This piece sets a wheel at the right distance from its swinging arm.

- It sits on an axle end of 11.97 mm diameter.
- Inboard it bears on the arm's cheek of aluminium 6061-T6, round a 12.3 mm hole. The cheek's outer face lies 38.75 mm from the track's middle.
- Outboard it bears on the wheel bearing's inner ring, 17 mm outside. That face must lie 45 mm from the track's middle, in line with the bogie and rear wheels.
- The wheel's turning hub starts 2 mm behind the inner ring's face.
- An M12 lock nut clamps the wheel and this piece to the cheek; take 15 kN.
- Wet, muddy, sprayed with crop chemicals.
- Needed: 480 a year.

The clamp load runs straight through this ring, so it must not creep: a plastic one would let the nut go slack. I turn it from free-cutting steel bar and have it plated with 8 µm of zinc. Blackening alone wouldn't keep rust off in the wet and the crop chemicals; the zinc still leaves the bore 0.2 mm over the axle.

Its length is 45 − 38.75 = 6.25 mm. The bore of 12.2 mm slips over the axle. An outside of 18 mm covers the bearing's inner ring fully, and the 2 mm step behind that ring keeps it off the turning hub.

With the outer edges broken by 0.3 mm, the face on the aluminium cheek, outside its 12.3 mm hole, is about 119 mm². At 15 kN that is 126 MPa, less than half the 276 MPa at which 6061-T6 typically yields. The ring is the same from both ends.

The model, in CadQuery:

```python
"""Collar. z runs outward along the axle; z = 0 is the face on the cheek, 38.75 mm from the track's middle.
Sizes are as turned, before 8 µm of zinc."""

import cadquery as cq

AXLE_D = 12
PLATE_GAP = 80
ARM_GAP = 67.5
COLLAR_D = 18
COLLAR_L = (PLATE_GAP - ARM_GAP) / 2

outside, inside, length = COLLAR_D, AXLE_D + 0.2, COLLAR_L
edge = 0.3

result = (
    cq.Workplane("XY")
    .circle(outside / 2)
    .extrude(length)
    .edges("%CIRCLE")
    .chamfer(edge)
    .faces(">Z")
    .workplane()
    .hole(inside)
)
```
